On the shaft of a small brushed motor, this gear drives the first wheel of a servo's gear train: 72 teeth of module 0.3, 20 degrees, profile shift −0.4, on an axis 12.75 mm away. Measured from the motor's front face, the wheel's teeth lie between 3.5 and 5.0 mm, the 2 mm shaft is knurled to 2.03 from 2.3 up to its end at 5.3, and the hole around it is 5.6 mm across and closes at 5.85. It turns at up to 21,000 rpm and passes on 20.3 mN m at stall, greased; the run is 5,000 a year.

Centres of 12.75 mm at module 0.3 make 85 teeth in all, so 13 are left for the pinion. That few would be undercut, and a shift of +0.4 cures it and matches the wheel's −0.4. The tip comes to 4.74 mm, which leaves 0.43 mm all round in the 5.6 hole.

At stall the teeth push with about 10 N on 1.5 mm of face, some 70 MPa at their roots. Brass bears that, and it turns and hobs quickly from bar. Its wear at 21,000 rpm is still to be tested. I make it 3 mm long, the whole knurled length: the wheel uses only half of that, but the rest gives the press fit its grip. The bore is 2.0 on the 2.03 knurl, and 0.7 mm of metal remains between bore and tooth roots.

CAD program (CadQuery, mm):

```python
"""Motor pinion. z = 0 is its end toward the motor, 2.3 mm in front of the motor's front face."""

import math
import cadquery as cq


class Teeth:
    def __init__(self, module, count, shift, thinned, pressure_angle=20):
        self.module = module
        self.count = count
        self.shift = shift
        self.thinned = thinned
        self.pressure_angle = pressure_angle


SLOW = 0.025
MOTOR_PINION = Teeth(0.3, 13, 0.4, SLOW)
EDGE = 0.15
MOTOR_PINION_L = 3
MOTOR_SHAFT_D = 2


def polar(radius, degrees):
    return radius * math.cos(math.radians(degrees)), radius * math.sin(math.radians(degrees))


def turned(outline):
    """A round piece from its half section (r, z)."""
    return cq.Workplane("XZ").polyline(outline).close().revolve(360, (0, 0, 0), (0, 1, 0))


def ring_outline(bore, outside, length, edge=EDGE):
    """Half section of a ring with all four edges broken."""
    a, b = bore / 2, outside / 2
    return [(a, edge), (a + edge, 0), (b - edge, 0), (b, edge), (b, length - edge), (b - edge, length), (a + edge, length), (a, length - edge)]


def tip_d(teeth):
    return teeth.module * (teeth.count + 2 + 2 * teeth.shift)


def root_d(teeth):
    return teeth.module * (teeth.count - 2.5 + 2 * teeth.shift)


def base_d(teeth):
    return teeth.module * teeth.count * math.cos(math.radians(teeth.pressure_angle))


def half_tooth(teeth, radius):
    """Half the angle of an involute tooth at that radius, in degrees."""
    def involute(r):
        pressure = math.acos(min(base_d(teeth) / 2 / r, 1))
        return math.tan(pressure) - pressure

    pitch_r = teeth.module * teeth.count / 2
    thick = teeth.module * (math.pi / 2 + 2 * teeth.shift * math.tan(math.radians(teeth.pressure_angle))) - teeth.thinned
    return math.degrees(thick / 2 / pitch_r + involute(pitch_r) - involute(radius))


def tooth_gaps(teeth, length):
    """All the gaps of a gear, as solids from z = 0 up; one tooth points along +x."""
    root, out = root_d(teeth) / 2, tip_d(teeth) / 2 + 0.15 * teeth.module
    start = max(root, base_d(teeth) / 2)
    radii = [start + (out - start) * k for k in (0, 0.12, 0.35, 0.65, 1)]
    half_gap = [180 / teeth.count - half_tooth(teeth, r) for r in radii]
    lower, upper = [[polar(r, side * a) for r, a in zip(radii, half_gap)] for side in (-1, 1)]

    gap = cq.Workplane("XY").moveTo(*polar(root, -half_gap[0]))
    if start > root:
        gap = gap.lineTo(*lower[0])
    gap = (
        gap.spline(lower[1:], includeCurrent=True)
        .threePointArc((out, 0), upper[-1])
        .spline(upper[-2::-1], includeCurrent=True)
    )
    if start > root:
        gap = gap.lineTo(*polar(root, half_gap[0]))
    gap = gap.threePointArc((root, 0), polar(root, -half_gap[0])).close().extrude(length)

    return (
        cq.Workplane("XY")
        .polarArray(0, 180 / teeth.count, 360, teeth.count)
        .eachpoint(lambda loc: gap.val().moved(loc))
    )


teeth = MOTOR_PINION
bore = MOTOR_SHAFT_D
width = MOTOR_PINION_L

result = turned(ring_outline(bore, tip_d(teeth), width)).cut(tooth_gaps(teeth, width))
```
